A brush roller needs an end piece that takes its drive. Work from the end face of the roller's tube, outwards positive.

The ABS tube is 20 mm outside and 17 inside; a soft sleeve with fins, 22.8 mm across between them, covers it up to its end. The drive comes from a hexagonal socket with its mouth at 2.2, 6.35 mm across flats, and its floor at 7.8, 6.15 across. Round the socket, a boss 17 mm across stands at 2.0. The wall outside the boss leans in with its draft: it stands at 2.0 at its lower edge, at 1.94 just under the boss and at 1.72 at a height of 12 mm above the axis. To clean the roller, the customer slides it 5.6 mm away from the socket and then drops it out, so nothing may catch on that wall.

Torque is 0.05 N·m running and 0.12 at peak, at 1,300 rpm. Long hair winds towards the socket's bearing and must be held back. The piece never has to come off the tube.

The length is settled by how the roller comes out. The hexagon ends at 7.2 mm; after the 5.6 mm slide its tip is at 1.6, which is 0.4 clear of the boss and at least 0.3 clear of the wall below it. In place, 5 mm of it sit in the socket.

It is 6.1 mm across flats at its root and 5.9 at its tip, 0.27 less than the socket at every depth, so it slips in by hand, with a 0.5 mm chamfer to find the way. A 2.8 mm core keeps the moulding from sinking. At peak torque the hexagon sees about 120 / 40 = 3 MPa, so moulded ABS will do, and it cements well to a tube of the same plastic.

A thin-walled cup, 8 mm deep, goes into the bore and gives the cement its area. Between cup and hexagon, a flange 24 mm across and 1.5 thick stands 0.6 mm out past the sleeve, as a fence against hair. It runs 0.5 mm from the boss, but at its top only 0.2 mm from the leaning wall.

CAD program (OpenSCAD, mm):

```openscad
// Drive plug.

$fn = 96;

DRAFT = 1;
TUBE_D = 20;
TUBE_WALL = 1.5;
DRIVE_HEX = 6;
CHAMFER = 0.5;
eps = 0.01;

// How far a drafted wall leans in over a height.
function lean(h) = h * tan(DRAFT);

// A cup that is cemented into the tube, with a flange that keeps hair off the bearings.
module roller_plug() {
    bore = TUBE_D / 2 - TUBE_WALL;
    rotate_extrude()
        polygon([
            [0, 1.5], [12, 1.5], [12, 0],
            [bore - 0.03, 0], [bore - 0.13, -7.5], [bore - 0.5, -8],
            [bore - 1.7, -8], [bore - 1.9, -0.4], [0, -0.4]
        ]);
}

// A hexagonal drive from level a to level b; it narrows towards b and its top edges are chamfered.
module drive(across, a, b) {
    flat = across / 2;
    shoulder = b - CHAMFER * cos(DRAFT);
    to_corner = 1 / cos(30);
    rotate_extrude($fn = 6)
        polygon([
            [0, a - eps],
            [(flat + lean(eps)) * to_corner, a - eps],
            [(flat - lean(shoulder - a)) * to_corner, shoulder],
            [(flat - lean(b - a) - CHAMFER) * to_corner, b],
            [0, b]
        ]);
}

// A round hole that opens at level a and narrows towards its end at level b.
module hole(d, a, b) {
    translate([0, 0, a - eps])
        cylinder(h = b - a + eps, r1 = d / 2 + lean(eps), r2 = d / 2 - lean(b - a));
}

difference() {
    union() {
        roller_plug();
        drive(DRIVE_HEX + 0.1, 1.5, 7.2);
    }
    hole(2.8, -0.4, 5.6);
}
```
